Design the link between shoulder and elbow of a 6 kg welding robot. Origin on the shoulder axis, y along it, z towards the elbow.
- Shoulder gearbox: output Ø128 at y −95; M12 at x, z (±38, ±28) and (±40, 0).
- Elbow gearbox: 570 up, Ø100, same plane; M10 at (±32, ±10.5) and (0, ±34), turned 18° clockwise (x right, z up).
- Both outputs are open to their gearbox's grease: the link seals it in, and has a plugged outlet for it at each hub.
- All screws go in from the −y side.
- Polyurethane bumpers, Ø35 by 40 with M8 studs, ride on this link at y −78. Their faces lie, in degrees from +x towards +z, at 47° and 101° on radius 116 about the shoulder, and at −51° and −137° on radius 93 about the elbow.
- A Ø28 harness runs from joint to joint, shielded from spatter; a Ø17 welding cable runs outside. A core of the harness earths the link, under an M6 screw.
- Shoulder torque: 520 N m held, 1,029 peak. A crash puts 34 kN on one bumper.
- Workpieces stand in front (+x). 200 a year.

A bumper's 34 kN arrives as a shock on a lug, so I choose ductile iron. The harness needs a hollow link, and sand casting gives that with one core at 200 a year.

The link is a closed box with 6 mm walls, about 180 wide midway and 70 deep, with round ends of radius 101 and 79. It bows backwards, away from the workpieces. Each hub is 29 thick between screw side and gearbox face, with the heads sunk 7. The gearbox screws stand inside the O-rings, so they go in with sealing compound on the thread and under the head; otherwise grease would creep out past them. Only the gearbox faces with their registers and O-ring grooves, the holes and a small earthing seat are machined.

Both ends are open recesses on the −y side, where the screws go in. A throat 92 wide and 39 deep joins them, so the Ø28 harness can slide and lean; its lip at the shoulder is rounded. Near the elbow a boss gives a place to grip it. Two raised pads outside carry the saddles of the welding cable.

The bumper lugs are cast on, and tongues inside the box tie them to the hubs. Their seats lean by the 1.1° draft, to meet cast faces squarely.

The model, in CadQuery:

```python
"""Lower arm."""

import math
import cadquery as cq


def polar(r, angle, at=(0, 0)):
    return at[0] + r * math.cos(math.radians(angle)), at[1] + r * math.sin(math.radians(angle))


def ring(pcd, count, start=0.0, at=(0, 0)):
    return [polar(pcd / 2, start + 360 * k / count, at) for k in range(count)]


def turned_by(points, angle, at=(0, 0)):
    c, s = math.cos(math.radians(angle)), math.sin(math.radians(angle))
    return [(at[0] + c * u - s * v, at[1] + s * u + c * v, *rest) for u, v, *rest in points]


def rounds(*corners):
    """An outline is a list of circles (u, v, r) that a band runs round anticlockwise; r is negative where it is hollow.
    This gives the circles that fillet a polygon's corners (u, v, r)."""
    circles = []
    for (a, b, c) in zip(corners[-1:] + corners[:-1], corners, corners[1:] + corners[:1]):
        come, go = math.atan2(b[1] - a[1], b[0] - a[0]), math.atan2(c[1] - b[1], c[0] - b[0])
        turn = (go - come + math.pi) % math.tau - math.pi
        r = math.copysign(b[2], turn)
        circles.append((*polar(r / math.cos(turn / 2), math.degrees(come + turn / 2) + 90, b), r))
    return circles


def box_outline(u0, v0, u1, v1, r):
    return rounds((u0, v0, r), (u1, v0, r), (u1, v1, r), (u0, v1, r))


ARM_L = 570
DRAFT = 1.1  # cast faces lean by this much
STOCK = 3  # on cast faces that are machined
LEAD_IN = 0.5
ZERO_D = 4
DRILL_POINT = 140
PITCH = {5: 0.8, 6: 1, 8: 1.25}
CLEARANCE = {5: 5.5, 10: 11, 12: 13.5}
PLUG_D = 10
PLUG_PITCH = 1
J2_OUT_BOLTS = [(s * x, z) for s in (-1, 1) for x, z in ((38, -28), (40, 0), (38, 28))]
J3_OUT_BOLTS = turned_by([(-32, -10.5), (-32, 10.5), (32, -10.5), (32, 10.5), (0, 34), (0, -34)], -18)
OUTPUT_D = (128, 100)  # of the reducers of J2 and J3
FACE_RINGS = (115, 85)  # bores of the O-rings on the output faces
O_RING_CORD = 2.5
O_RING_GROOVE = (3.3, 2)
LUG_L = 26.5
OUTPUT_Y = -95
STOPS = ((116, 74, 27), (93, -94, 43))  # radius of the bumpers; angle of the arm's lug from +x; from there to a bumper's face
BUMPER, BUMPER_STUD, BUMPER_Y = (35, 40), (8, 10), -78  # diameter, length
ARM_LUG_Y = -60
LUG_BACKING_Y = -120
LUG_TONGUES = ((46, 78), (42, 50))  # inside the arm they tie each lug to its hub: radius at the lug and at the hub
SADDLE_PITCH = 40
ARM_EDGE = [(0, 0, 101), (749, 345, -698), (0, ARM_L, 79), (872, 225, 1000)]
ARM_CROWN_ENDS, ARM_CROWN_SIDES = [(-8, 0, 49), (2, ARM_L, 42)], (-1400, 950)
ARM_BACK_Y, ARM_PART_Y, ARM_EAVE_Y, ARM_CROWN_Y, ARM_WALL = -98, -106, -134, -168, 6
ARM_FACE_Y, RECESS_Y, BOSS_Y = OUTPUT_Y + 3, -112, -124
ARM_RECESSES = ([(0, 0, 89), (48, 40, 30), (-55, 12, 35)], [(0, ARM_L, 64), (-51, ARM_L - 17, 14), (42, ARM_L - 41, 15)])
ARM_BOSS_R, ARM_PAD_R = (60, 46), (72, 57)
ARM_ROOM_ENDS = rounds((-160, 36, 5), (160, 112, 5), (160, 478, 5), (-160, 558, 5))
THROAT_EDGE_R = 2  # at the shoulder the harness slides and leans in the throat, over round edges, so that its bend is spread over a long stretch
ARM_CROWN_R, ARM_EAVE_R = 20, 16
SADDLE_PADS, SADDLE_PAD_SIZE, SADDLE_PAD_Y = (((-18, 88), 14), ((-13, 508), -14)), (84, 22), ARM_CROWN_Y - 3
YOKE_PITCH = 62
YOKE_Y = -159
YOKE_LEG = 9
PAD_BOLTS, YOKE_BOLTS = [ring(YOKE_PITCH, 2, tilt, at) for at, tilt in SADDLE_PADS]
YOKE_OUT = (YOKE_PITCH + YOKE_LEG) / 2
ARM_HUBS, ARM_RELIEF = [(0, 0), (0, ARM_L)], (44, -104)  # a cast recess in each hub: diameter, floor
ARM_EARTH_AT, ARM_EARTH_Y = (0, 48), BOSS_Y + 1


def band(circles):
    """The band runs straight from each circle to the next. This gives its arc round each: start, middle, end."""
    runs = [math.degrees(math.atan2(b[1] - a[1], b[0] - a[0]) + math.asin((a[2] - b[2]) / math.dist(a[:2], b[:2]))) for a, b in zip(circles, circles[1:] + circles[:1])]
    turns = [(runs[k] - runs[k - 1]) % 360 if circle[2] > 0 else -((runs[k - 1] - runs[k]) % 360) for k, circle in enumerate(circles)]
    return [[polar(circle[2], runs[k - 1] + turns[k] * t - 90, circle) for t in (0, 0.5, 1)] for k, circle in enumerate(circles)]


def contour(circles, y, inset=0.0):
    circles = [(u, v, r - inset) for u, v, r in circles]
    plane = cq.Workplane("XZ", origin=(0, y, 0))
    if len(circles) == 1:
        u, v, r = circles[0]
        return plane.moveTo(u, v).circle(r)
    arcs = band(circles)
    start, middle, end = arcs[0]
    path = plane.moveTo(*start).threePointArc(middle, end)
    for start, middle, end in arcs[1:]:
        path = path.lineTo(*start).threePointArc(middle, end)
    return path.close()


def prism(circles, lo, hi):
    return contour(circles, hi).extrude(hi - lo)


def layered(*layers):
    """A body through layers (y, outline, inset), straight from each to the next."""
    return cq.Workplane(obj=cq.Solid.makeLoft([contour(circles, y, inset).val() for y, circles, inset in layers], True))


def drafted(circles, wide_y, narrow_y, inset=0.0, draft=DRAFT):
    """A cast body that narrows from one end to the other."""
    lean = abs(narrow_y - wide_y) * math.tan(math.radians(draft))
    return layered(*sorted([(wide_y, circles, inset), (narrow_y, circles, inset + lean)], key=lambda layer: layer[0]))


def in_level(y):
    """Picks the edges that lie in one level."""
    return lambda edge: all(abs(edge.positionAt(t).y - y) < 0.01 for t in (0, 0.5, 1))


def holes(face, points, d, depth, pitch=0, sink=None):
    """What the drills take away below a face. With a pitch the holes are tapped; sink is a counterbore: diameter, depth."""
    core = round(d - pitch + 0.01, 1) / 2 if pitch else d / 2
    wall = [(d / 2, 1), (d / 2, -depth)]
    if sink:
        wall[:1] = [(sink[0] / 2, 1), (sink[0] / 2, -sink[1]), (d / 2, -sink[1])]
    if pitch:
        wall += [(core, -depth), (core, -depth - 3 * pitch)]
    tip = wall[-1][1] - core / math.tan(math.radians(DRILL_POINT / 2))
    tool = cq.Workplane("XZ").polyline([(0, 1), *wall, (0, tip)]).close().revolve(360, (0, 0, 0), (0, 1, 0)).val()
    return face.pushPoints(points).eachpoint(lambda place: tool.moved(place), True)


def arm_crown():
    """The flat top of the arm. Its straight runs are parallel to those of the arm's edge, so that the flanks between them flow."""
    normals = [((arc[2][0] - u) / r, (arc[2][1] - v) / r) for arc, (u, v, r) in zip(band(ARM_EDGE), ARM_EDGE)]
    circles = []
    for k, r in enumerate(ARM_CROWN_SIDES):
        ends, (a, b) = (ARM_CROWN_ENDS[k], ARM_CROWN_ENDS[1 - k]), normals[2 * k:2 * k + 2]
        da, db = (n[0] * end[0] + n[1] * end[1] + end[2] - r for n, end in zip((a, b), ends))
        cross = a[0] * b[1] - a[1] * b[0]
        circles += [ends[0], ((da * b[1] - db * a[1]) / cross, (db * a[0] - da * b[0]) / cross, r)]
    return circles


def bumper_foot(stop, hub, side):
    radius, angle, half = stop
    face = angle + side * half
    return polar(-BUMPER[1], face + side * 90, polar(radius, face, hub)), face


def bumper_seats():
    """They lean with the draft of the lugs' flanks, which is that of the faces that they meet."""
    lean = math.radians(DRAFT)
    seats = []
    for stop, hub in zip(STOPS, ARM_HUBS):
        for side in (1, -1):
            (x, z), face = bumper_foot(stop, hub, side)
            c, s = polar(1, face + side * 90)
            seats.append(cq.Workplane(cq.Plane((x, BUMPER_Y, z), (-s, 0, c), (c * math.cos(lean), math.sin(lean), s * math.cos(lean)))))
    return seats


def arm_lug(stop, hub):
    """Its outline, level with the bumpers."""
    feet = {side: bumper_foot(stop, hub, side) for side in (1, -1)}

    def corner(side, out, back=0):
        foot, face = feet[side]
        return (*polar(back, face - side * 90, polar(out, face, foot)), 3)

    inner, outer = -BUMPER[0] / 2 - 1, BUMPER[0] / 2 + 2
    return rounds(corner(-1, inner), corner(-1, outer), corner(-1, outer, 9), corner(1, outer, 9), corner(1, outer), corner(1, inner))


def lug_middle(stop, hub):
    return tuple(sum(pair) / 2 for pair in zip(*[bumper_foot(stop, hub, side)[0] for side in (1, -1)]))


def lower_arm_form():
    arm = layered((ARM_CROWN_Y, arm_crown(), 0), (ARM_EAVE_Y, ARM_EDGE, 2), (ARM_PART_Y, ARM_EDGE, 0), (ARM_BACK_Y, ARM_EDGE, 0.3))
    for y, radius in ((ARM_CROWN_Y, ARM_CROWN_R), (ARM_EAVE_Y, ARM_EAVE_R), (ARM_BACK_Y, 5)):
        arm = arm.edges().filter(in_level(y)).fillet(radius)
    for hub, r in zip(ARM_HUBS, ARM_PAD_R):  # faces that meet the reducers
        arm = arm.union(drafted([(*hub, r)], ARM_BACK_Y - 1, ARM_FACE_Y + STOCK, draft=10))
    for stop, hub in zip(STOPS, ARM_HUBS):
        inset = (ARM_BACK_Y - 1 - BUMPER_Y) * math.tan(math.radians(DRAFT))
        arm = arm.union(drafted(arm_lug(stop, hub), ARM_BACK_Y - 1, ARM_LUG_Y, inset))
    for hub in ARM_HUBS:
        relief = drafted([(*hub, ARM_RELIEF[0] / 2)], ARM_FACE_Y + STOCK + 1, ARM_RELIEF[1], draft=5)
        arm = arm.cut(relief.faces("<Y").edges().fillet(3))
    long, wide = SADDLE_PAD_SIZE
    for at, tilt in SADDLE_PADS:
        outline = turned_by(box_outline(-long / 2, -wide / 2, long / 2, wide / 2, 4), tilt, at)
        arm = arm.union(drafted(outline, ARM_CROWN_Y + 14, SADDLE_PAD_Y, draft=10))
    return arm


def lower_arm_hollow():
    wall = ARM_WALL
    crown, eave, back = ARM_CROWN_Y + wall, ARM_EAVE_Y + wall / 2, ARM_BACK_Y - wall
    hollow = layered((crown, arm_crown(), wall / 2), (eave, ARM_EDGE, wall + 2.5), (back, ARM_EDGE, wall))
    for y, radius in ((crown, ARM_CROWN_R - wall), (eave, ARM_EAVE_R - wall), (back, 4)):
        hollow = hollow.edges().filter(in_level(y)).fillet(radius)
    # the harness's way from recess to recess
    throat = cq.Workplane("XY").box(92, 57, ARM_L - 50, centered=False).translate((-62, -180, 30)).edges("|Z").fillet(8)
    hollow = hollow.intersect(prism(ARM_ROOM_ENDS, -200, 0).union(throat))
    for stop, hub, (tip, root) in zip(STOPS, ARM_HUBS, LUG_TONGUES):
        hollow = hollow.cut(prism([(*lug_middle(stop, hub), tip), (*hub, root)], LUG_BACKING_Y, 0))
    for at, tilt in SADDLE_PADS:  # bosses under the pads; on the top one sits a yoke, a clamp that grips the harness
        outline = turned_by(box_outline(-YOKE_OUT - 2, -8, YOKE_OUT + 2, 8, 4), tilt, at)
        hollow = hollow.cut(prism(outline, ARM_CROWN_Y, YOKE_Y).faces(">Y").edges().fillet(THROAT_EDGE_R))
    for outline, hub, boss in zip(ARM_RECESSES, ARM_HUBS, ARM_BOSS_R):
        recess = drafted(outline, SADDLE_PAD_Y - 1, RECESS_Y, inset=-1).faces(">Y").edges().fillet(4)
        hollow = hollow.union(recess.cut(drafted([(*hub, boss + 1)], RECESS_Y + 1, BOSS_Y, draft=8)))
    return hollow.edges().filter(in_level(crown)).edges("%LINE").edges("<Z").fillet(THROAT_EDGE_R)  # the throat's lip at J2


arm = lower_arm_form().cut(lower_arm_hollow())

for hub, pad_r, output, bore in zip(ARM_HUBS, ARM_PAD_R, OUTPUT_D, FACE_RINGS):
    # face at the reducer
    arm = arm.cut(prism([(*hub, pad_r + 1)], ARM_FACE_Y, ARM_FACE_Y + STOCK + 1.5))
    # register of the reducer's output
    r = output / 2
    register = (
        cq.Workplane("XY", origin=(hub[0], 0, hub[1]))
        .polyline([
            (0, OUTPUT_Y),
            (r, OUTPUT_Y),
            (r, ARM_FACE_Y - LEAD_IN),
            (r + LEAD_IN + 0.2, ARM_FACE_Y + 0.2),
            (r + LEAD_IN + 0.2, ARM_FACE_Y + 0.5),
            (0, ARM_FACE_Y + 0.5),
        ])
        .close()
        .revolve(360, (0, 0, 0), (0, 1, 0))
    )
    arm = arm.cut(register)
    # groove of the output's O-ring
    middle, (wide, deep) = bore + O_RING_CORD, O_RING_GROOVE
    groove = (
        cq.Workplane("XZ", origin=(hub[0], OUTPUT_Y + 0.5, hub[1]))
        .circle((middle + wide) / 2)
        .circle((middle - wide) / 2)
        .extrude(deep + 0.5)
    )
    arm = arm.cut(groove)

# bare seat of the earth lug
arm = arm.cut(prism(box_outline(-11, ARM_EARTH_AT[1] - LUG_L - 3, 11, ARM_EARTH_AT[1] + 10, 10), BOSS_Y - 0.5, ARM_EARTH_Y))

boss_face = cq.Workplane("XZ", origin=(0, BOSS_Y, 0))
earth_face = cq.Workplane("XZ", origin=(0, ARM_EARTH_Y, 0))
pad_face = cq.Workplane("XZ", origin=(0, SADDLE_PAD_Y, 0))
jack_points = [p for hub in ARM_HUBS for p in ring(26, 3, 90, hub)]
saddle_points = [p for at, tilt in SADDLE_PADS for p in ring(SADDLE_PITCH, 2, tilt, at)]
arm = (
    arm
    # for the fixture, and for jack screws; set screws shut them
    .cut(holes(boss_face, jack_points, 8, ARM_RELIEF[1] - BOSS_Y + 3, PITCH[8]))
    # grease outlets of J2 and J3
    .cut(holes(boss_face, ARM_HUBS, PLUG_D, ARM_RELIEF[1] - BOSS_Y + 2, PLUG_PITCH))
    # earth screw
    .cut(holes(earth_face, [ARM_EARTH_AT], 6, 11, PITCH[6]))
    # J2 output screws
    .cut(holes(boss_face, J2_OUT_BOLTS, CLEARANCE[12], OUTPUT_Y - BOSS_Y + 1, sink=(20, 7)))
    # J3 output screws
    .cut(holes(boss_face, turned_by(J3_OUT_BOLTS, 0, (0, ARM_L)), CLEARANCE[10], OUTPUT_Y - BOSS_Y + 1, sink=(17.5, 7)))
    # saddle screws
    .cut(holes(pad_face, saddle_points, 6, YOKE_Y - SADDLE_PAD_Y + 2.5, PITCH[6]))
    # spare threads of the lower pad; screws shut them
    .cut(holes(pad_face, PAD_BOLTS, 5, YOKE_Y - SADDLE_PAD_Y + 2.5, PITCH[5]))
    # yoke screws
    .cut(holes(pad_face, YOKE_BOLTS, CLEARANCE[5], YOKE_Y - SADDLE_PAD_Y + 1))
    # for the J2 zero pin
    .cut(holes(cq.Workplane("YZ", origin=(ARM_EDGE[0][2], ARM_PART_Y, 0)), [(0, 0)], ZERO_D, 6))
    # for the J3 zero pin
    .cut(holes(cq.Workplane("ZY", origin=(-ARM_EDGE[2][2] - 2, ARM_PART_Y, ARM_L)), [(0, 0)], ZERO_D, 8))
)

# stud of a bumper
for seat in bumper_seats():
    arm = arm.cut(holes(seat, [(0, 0)], BUMPER_STUD[0], BUMPER_STUD[1] + 2, PITCH[8]))

result = arm
```
